Needed: 80 a year of a small piece that keeps a plastic vial grid in place on the floor of a stainless water bath.

1. The grid stands on four round legs, 20 mm in diameter, with a 1 mm chamfer at the foot. One locator serves each leg.
2. From the grid's middle, the farthest legs stand at 257 mm across and 330 mm along.
3. As the bath warms, a leg moves up to 1.2 mm outward along the line from the grid's middle. It must not bind.
4. Across that line the leg may have no more than 0.3 mm of play on either side, because a robot places vials in the grid.
5. The nearest bath wall is 23 mm from a leg's axis, with a small bend at its foot.
6. The grid is lifted straight out for cleaning and put back by hand.
7. Water at 40 °C, with descaler at times.

A round hole would either bind as the grid grows or leave too much play. The locator is therefore a flat ring with a slot, set so that the slot points at the grid's middle.

The slot is 23.5 mm long and 20.5 mm wide. A centred 20 mm leg can move 1.75 mm each way along it, against the 1.2 mm asked, but only 0.25 mm sideways. Four such slots hold the grid's middle still while it grows evenly.

The ring is 34 mm across. That leaves 5.25 mm of metal at the slot's ends and 6 mm to the nearest wall, enough to clear the bend. At 4 mm thick it stands 3 mm above the leg's chamfer, so the straight part of the leg is held, yet the grid still lifts straight out.

It is laser cut from 316, which suits warm water and welds to the bath's floor. No bend or machining is needed.

The part in CadQuery (millimetres):

```python
"""Grid locator."""

import cadquery as cq

GRID_LEG_D = 20
LOCATOR_D, LOCATOR_T = 34, 4


def make_grid_locator():
    """Its slot points at the grid's middle"""
    return (
        cq.Workplane("XY")
        .circle(LOCATOR_D / 2)
        .slot2D(GRID_LEG_D + 3.5, GRID_LEG_D + 0.5)
        .extrude(LOCATOR_T)
    )


result = make_grid_locator()
```
